Each of 3,000 high-voltage capacitors a year must show its type and ratings on its glazed ceramic body, a cylinder 80 mm in diameter and 40 mm high. Both ends of the cylinder are live, with up to 10 kV peak between them in test, so the marking has to stay well clear of the ends; it must be readable from one side and stay on at 125 °C in dry cabinet air.

Polyester film insulates, bends easily round an 80 mm cylinder and keeps its shape at 125 °C. It needs an adhesive rated for the same heat.

At 20 mm high and set at mid-height, the label leaves 10 mm of bare glaze toward each live end. Its 33 mm width, measured round the curve, covers about 47° of the body, so all of it can be read from one side.

The film is 0.15 mm thick and adds almost nothing to the diameter. Clear film lets dirt or tracking marks on the glaze beneath be seen. Corners have a 2 mm radius, because square ones lift first. A flat outline like this is die cut in one stroke.

The part in CadQuery (millimetres):

```python
"""Label. Clear film wrapped on the ceramic, facing -y."""

from math import sin
import cadquery as cq

CERAMIC_D, CERAMIC_H = 80, 40
LABEL_W = 33
LABEL_H = 20
LABEL_R = 2
LABEL_T = 0.15

film = (
    cq.Workplane("XY")
    .circle(CERAMIC_D / 2 + LABEL_T)
    .circle(CERAMIC_D / 2)
    .extrude(CERAMIC_H / 2, both=True)
)

label = (
    cq.Workplane("XZ")
    .rect(CERAMIC_D * sin(LABEL_W / CERAMIC_D), LABEL_H)
    .extrude(CERAMIC_D)
    .edges("|Y")
    .fillet(LABEL_R)
    .intersect(film)
)

result = label
```
